This part joins a multicopter's arm, a tube 16 mm across, to its folding hinge. Datum is the pivot, x along the arm; the tube's axis runs 3 mm above it.

The hinge is a fork 13 mm wide inside and 23 mm outside, on a 4.96 mm post, with a 7 x 0.8 mm nylon washer on each side. The fork's flat pads, 5.3 mm out and from 6.5 mm above the pivot, must stop the raised arm. A 4.85 mm cross pin, 9.8 mm inboard and 8.4 mm above the pivot, keeps it from dropping. It is sprung outward, yields inboard, and has a 6 mm spring behind its middle. Raising the arm must push it back unaided.

Lift gives 8.9 N·m, a downward knock 5.5 N·m. The tube may not turn or slip out, and three motor leads pass from it under the pivot. Outdoors; 3,000 a year.

Most of this is round about the tube, so I turn it from 6061 bar and then mill the tail, slit and lug. It is anodised black.

A 19.5 mm collar, wider than the fork's 13 mm opening, meets the pads and takes the lift. Behind it a 12.6 mm tail enters the fork, with the washers sunk 0.65 mm so that only they rub. The tail is split by a 7.4 mm gap, which leaves room for the spring and the leads. A window with a bevelled lip guides the leads over the tube's edge.

On top of the tail a ledge runs parallel to the tube, just under the pin; 5.5 N·m over 9.8 mm is 560 N. The underside slants, so the rising arm cams the pin back until it snaps over the rounded tip.

The tube sits 20.5 mm deep in a 16.05 mm bore. A slit and an M2.5 lug screw clamp it, and a 2 mm cross hole takes a pin against turning and slipping.

CAD program (CadQuery, mm):

```python
"""Tube sleeve. The origin lies on the tube's axis, 3 mm above the pivot; x runs along the arm.

LATCH_X and LATCH_Z place the latch pin from the pivot, level and plumb; the raised arm climbs at ARM_RISE degrees.
"""

import math
import cadquery as cq


def sin(degrees):
    return math.sin(math.radians(degrees))


def cos(degrees):
    return math.cos(math.radians(degrees))


def tan(degrees):
    return math.tan(math.radians(degrees))


ARM_RISE = 5
TUBE_D = 16
SEAT_PLAY = 0.05  # of a slit seat before its screw is drawn
SEAT_BORE = TUBE_D + SEAT_PLAY
CLEAR_M25 = 2.7
EDGE_BREAK = 0.3
PIVOT_D = 5
BRACKET_W, CHEEK_T = 23, 5
NOSE_R = 5
NOSE_PLAY = 0.3
LATCH_X, LATCH_Z, LATCH_D = -10.5, 7.5, 5
WIRE_BEVEL = 0.5
FORK_W = BRACKET_W - 2 * CHEEK_T
SLIDING_PLAY = 0.15
WASHER_D = 7
WASHER_SUNK = 0.65
WASHER_SEAT_D = WASHER_D - 0.08  # press fit
PIN_D = LATCH_D - SLIDING_PLAY
AXIS_OVER_PIVOT = 3
SLEEVE_D, SLEEVE_END = 18.5, 28.5
COLLAR_D, COLLAR_END, COLLAR_SLOPE_L = 19.5, 9, 1
COLLAR_X = NOSE_R + NOSE_PLAY
TUBE_SEAT = 8
WIRE_WINDOW_Z, WIRE_WINDOW_R = (-6.3, 3.5), 2.1  # the motor leads pass under the pivot
WIRE_LIP_X, LIP_SINK_L, LIP_SINK_R = 7, 7, 1.9
ARM_PIN_X, ARM_PIN_D = 16.5, 2
LUG_R, LUG_W, LUG_Z, LUG_ROOT_R = 2.8, 8, -11.3, 1.5
SLIT_W, SLIT_SAW_D, SLIT_SAW_AT = 1.2, 25, (17.5, -19.5)
TAIL_W, TAIL_GAP = FORK_W - 0.4, 7.4
TAIL_TIP_X, TAIL_TIP_R, TAIL_BOSS_R, TAIL_LEAD_IN = -12.7, 1, 4.5, 0.6
TAIL_RAMP_X, TAIL_RAMP_ANGLE, TAIL_RAMP_R = -4, 55, 3
LUG_X = SLEEVE_END - LUG_R
LEDGE_PLAY = 0.01
LEDGE_Z = LATCH_Z * cos(ARM_RISE) - LATCH_X * sin(ARM_RISE) - AXIS_OVER_PIVOT - PIN_D / 2 - LEDGE_PLAY


def polar(radius, degrees):
    return radius * cos(degrees), radius * sin(degrees)


def tail_outline(workplane):
    """The sleeve's tail from the side: the ledge for the latch pin above, the cam that pushes the pin back below."""
    tip, pivot = cq.Vector(TAIL_TIP_X, LEDGE_Z - TAIL_TIP_R), cq.Vector(0, -AXIS_OVER_PIVOT)
    way = pivot - tip
    slope = math.degrees(math.atan2(-way.y, way.x) + math.asin((TAIL_BOSS_R - TAIL_TIP_R) / way.Length))
    nose = tip + cq.Vector(*polar(TAIL_TIP_R, 180 - slope / 2))
    cam = tip + cq.Vector(*polar(TAIL_TIP_R, 270 - slope))
    reach = COLLAR_D / 2 + 1
    return (
        workplane
        .moveTo(TAIL_TIP_X, LEDGE_Z)
        .threePointArc((nose.x, nose.y), (cam.x, cam.y))
        .lineTo(cam.x + (reach + cam.y) / tan(slope), -reach)
        .lineTo(COLLAR_X, -reach)
        .lineTo(COLLAR_X, reach)
        .lineTo(TAIL_RAMP_X + (reach - LEDGE_Z) / tan(TAIL_RAMP_ANGLE), reach)
        .lineTo(TAIL_RAMP_X, LEDGE_Z)
        .close()
    )


# Forked tail
sleeve = (
    tail_outline(cq.Workplane("XZ", origin=(0, TAIL_W / 2, 0)))
    .extrude(TAIL_W)
    .edges(cq.selectors.NearestToPointSelector((TAIL_RAMP_X, 0, LEDGE_Z)))
    .fillet(TAIL_RAMP_R)
    .cut(cq.Workplane("XY").box(2 * SLEEVE_END, TAIL_GAP, 2 * COLLAR_D))
    .intersect(cq.Workplane("YZ", origin=(-SLEEVE_END, 0, 0)).circle(COLLAR_D / 2).extrude(2 * SLEEVE_END))
)
lead_in_x = TAIL_TIP_X - TAIL_TIP_R + TAIL_LEAD_IN
for side in (-1, 1):
    sleeve = sleeve.cut(
        cq.Workplane("XY", origin=(lead_in_x, side * TAIL_W / 2, -COLLAR_D))
        .polyline([(-2, -2 * side), (1, side), (-2, side)])
        .close()
        .extrude(2 * COLLAR_D)
    )

# Collar and barrel
barrel = (
    cq.Workplane("XY")
    .polyline([
        (COLLAR_X, 0), (LUG_X - LUG_R, 0), (LUG_X - LUG_R, SLEEVE_D / 2), (COLLAR_END + COLLAR_SLOPE_L, SLEEVE_D / 2),
        (COLLAR_END, COLLAR_D / 2), (COLLAR_X, COLLAR_D / 2),
    ])
    .close()
    .revolve(360, (0, 0, 0), (1, 0, 0))
)

# Mouth and clamp lug
lug = (
    cq.Workplane("XZ", origin=(LUG_X, LUG_W / 2, 0))
    .moveTo(-LUG_R, 0)
    .lineTo(-LUG_R, LUG_Z)
    .threePointArc((0, LUG_Z - LUG_R), (LUG_R, LUG_Z))
    .lineTo(LUG_R, 0)
    .close()
    .extrude(LUG_W)
)
mouth = (
    cq.Workplane("YZ", origin=(LUG_X - LUG_R, 0, 0))
    .circle(SLEEVE_D / 2)
    .extrude(2 * LUG_R)
    .union(lug)
    .edges("|X")
    .edges("<Z")
    .fillet(LUG_ROOT_R)
)
sleeve = sleeve.union(barrel).union(mouth)

# Tube seat with its lead-in
sleeve = sleeve.cut(
    cq.Workplane("XY")
    .polyline([
        (TUBE_SEAT, 0), (SLEEVE_END, 0), (SLEEVE_END, SEAT_BORE / 2 + EDGE_BREAK), (SLEEVE_END - EDGE_BREAK, SEAT_BORE / 2),
        (TUBE_SEAT, SEAT_BORE / 2),
    ])
    .close()
    .revolve(360, (0, 0, 0), (1, 0, 0))
)

# Way for the motor leads: a window in the collar, opened downward as far as a bevelled lip that covers the tube's edge
low, high = WIRE_WINDOW_Z
wire_window = (
    cq.Workplane("YZ", origin=(COLLAR_X, 0, (low + high) / 2))
    .rect(TAIL_GAP, high - low)
    .extrude(TUBE_SEAT - COLLAR_X)
    .edges("|X")
    .fillet(WIRE_WINDOW_R)
)
opening = cq.Workplane("XY", origin=(0, 0, -COLLAR_D)).box(WIRE_LIP_X, TAIL_GAP, COLLAR_D, centered=(False, True, False))
# What a 90 degree countersink leaves along a line
sunk_slot = (
    cq.Workplane("YZ", origin=(WIRE_LIP_X, 0, low + LIP_SINK_R - WIRE_BEVEL))
    .slot2D(LIP_SINK_L, 2 * LIP_SINK_R)
    .extrude(TUBE_SEAT - WIRE_LIP_X, taper=45)
)
sleeve = sleeve.cut(wire_window).cut(opening).cut(sunk_slot)

# Pivot, hole of the tube's pin and the M2.5 thread of the lug
for (x, z), d in (((0, -AXIS_OVER_PIVOT), PIVOT_D), ((ARM_PIN_X, 0), ARM_PIN_D), ((LUG_X, LUG_Z), 2.5)):
    sleeve = sleeve.cut(cq.Workplane("XZ", origin=(x, COLLAR_D, z)).circle(d / 2).extrude(2 * COLLAR_D))
sleeve = sleeve.cut(cq.Workplane("XZ", origin=(LUG_X, 0, LUG_Z)).circle(CLEAR_M25 / 2).extrude(LUG_W))

# Seats of the thrust washers
for side in (-1, 1):
    sleeve = sleeve.cut(
        cq.Workplane("XZ", origin=(0, side * TAIL_W / 2 + WASHER_SUNK, -AXIS_OVER_PIVOT))
        .circle(WASHER_SEAT_D / 2)
        .extrude(2 * WASHER_SUNK)
    )

# Sawn slit
sleeve = sleeve.cut(
    cq.Workplane("XZ", origin=(SLEEVE_END, SLIT_W / 2, SLIT_SAW_AT[1]))
    .slot2D(2 * (SLEEVE_END - SLIT_SAW_AT[0]) + SLIT_SAW_D, SLIT_SAW_D)
    .extrude(SLIT_W)
)

result = sleeve
```
